- Sheet for the stator of a small three-phase speed generator inside a servo motor.
- Needed: 60,000 a year, on a press of 630 kN.
- In the middle turns a ring magnet, 36 mm across, with six poles on its rim, at up to 6,000 rpm. It may come no nearer than 0.4 mm.
- The stack drops into a 70 mm bore by hand, with little play.
- Three M3 studs on a 62 mm circle, 120° apart, pass through it and clamp it.
- Each phase has 390 turns of 0.2 mm wire, in three coils wound directly on the teeth by a needle. Moulded caps line the slots and take 1.1 mm from each wall.
- Temperature about 100 °C.

Three phases of three coils make nine teeth. The flux reverses at 300 Hz, so the sheet is 0.5 mm electrical steel, and 60,000 a year suit a progressive die.

The bore is 37, which leaves 0.5 mm to the magnet. The teeth are 4 mm wide and end in broad shoes that gather the flux. The 2.5 mm gaps between the shoes let the winding needle in.

The outside is 69.85, so the stack slips into its 70 bore with 0.15 mm of play. The slots reach 27.8 mm from the axis and leave a yoke of at least 7 mm, far more than the flux needs. That width is there for the three 3.4 mm stud holes, which lie behind teeth, clear of the slots.

The model, in build123d:

```python
"""Tacho lamination."""

from math import cos, radians, sin
from build123d import *

CLEARANCE = {3: 3.4, 4: 4.5, 5: 5.5}
TACHO_SHEET = 0.5
TACHO_D = 70
TACHO_BORE = 37
TACHO_PLAY = 0.15
TACHO_TEETH, TACHO_TOOTH, TACHO_MOUTH, TACHO_SHOE, TACHO_YOKE = 9, 4, 2.5, 20, 27
TACHO_CIRCLE = 62


def polar(r, angle):
    return r * cos(radians(angle)), r * sin(radians(angle))


def outline(points, plane=Plane.XY):
    """A closed outline; a third number rounds that corner."""
    with BuildSketch(plane) as sketch:
        with BuildLine():
            Polyline(*[p[:2] for p in points], close=True)
        make_face()
        for radius in sorted({p[2] for p in points if len(p) > 2}):
            fillet([v for v in sketch.vertices() if any(p[2:] == (radius,) and abs(v.X - p[0]) + abs(v.Y - p[1]) < 1e-4 for p in points)], radius)
    return sketch.sketch


def tacho_slot(inset=0.0, mouth=TACHO_MOUTH):
    """The slot between two teeth, on the X axis, with its mouth."""
    (c, s), side = polar(1, 180 / TACHO_TEETH), TACHO_TOOTH / 2 + inset
    shoe, root = [(u * c + side * s, u * s - side * c, 0.3) for u in (TACHO_SHOE + inset, TACHO_YOKE - 0.6 - inset)]
    half = [(TACHO_BORE / 2 - 1.5, mouth / 2), (TACHO_SHOE + 0.8 + inset / c, mouth / 2, 0.3), shoe, root]
    return [*half, (TACHO_YOKE + 1 - inset / c, 0, 4 - inset), *[(x, -y, *r) for x, y, *r in reversed(half)]]


slot = outline(tacho_slot())
with BuildPart() as lamination:
    with BuildSketch():
        Circle((TACHO_D - TACHO_PLAY) / 2)
        Circle(TACHO_BORE / 2, mode=Mode.SUBTRACT)
        with PolarLocations(0, TACHO_TEETH, 180 / TACHO_TEETH):
            add(slot, mode=Mode.SUBTRACT)
        with PolarLocations(TACHO_CIRCLE / 2, 3):
            Circle(CLEARANCE[3] / 2, mode=Mode.SUBTRACT)
    extrude(amount=TACHO_SHEET)

result = lamination.part
```
